Twelve sliding tip holders are kept evenly spaced, anywhere from 4.5 to 9 mm apart, by two layers of crossed links, and this is the full-length link of the outer layer: 20,000 a year. It turns on three pins of 1.99 mm, spaced 5.03 mm apart in line to match the inner layer, in a gap 0.52 mm wide between the inner link and the pin heads. Parallel links of the same layer start from neighbouring holders, play must not gather in one gap of the row, the pull is at most 10 N, and it all has to survive steam at 121 °C.

The 0.52 mm gap suggests sheet: 0.46 mm stainless leaves 0.03 mm on each face, and stamping suits a flat piece in this number. All three holes turn on pins, so they are reamed to 2 mm, for 0.01 mm of play.

The width does a second job. The end pins are 10.06 mm apart, and parallel neighbours lie 4.5 x 9 / 10.06 = 4.025 mm apart at the closest spacing and again at the widest. I make the link 3.98 mm wide with round ends. At both ends of the travel neighbours then stand 0.045 mm apart, and a gap that runs ahead of the others is soon stopped by its neighbour.

That width leaves 0.99 mm of metal beside each hole, about two thicknesses, enough to punch without tearing. Between the end spacings the links move apart and no longer help, so there only the close pin fit keeps the row even.

The model, in build123d:

```python
"""Outer link."""

from math import hypot
from build123d import *

PITCH = 4.5
PITCH_MAX = 9
LINK_L = hypot(PITCH, PITCH_MAX)
LINK_T = 0.46
LINK_HOLE = 2
LINK_W = PITCH * PITCH_MAX / LINK_L - 0.045  # neighbours all but meet at both pitches, so that the pivots' play cannot gather in one gap
TENON_D = 1.6
holes = 3
running = 3

span = (holes - 1) * LINK_L / 2
with BuildPart() as link:
    with BuildSketch():
        with Locations((span / 2, 0)):
            SlotCenterToCenter(span, LINK_W)
        for k in range(holes):
            with Locations((k * LINK_L / 2, 0)):
                Circle((LINK_HOLE if k < running else TENON_D) / 2, mode=Mode.SUBTRACT)
    extrude(amount=LINK_T)

result = link.part
```
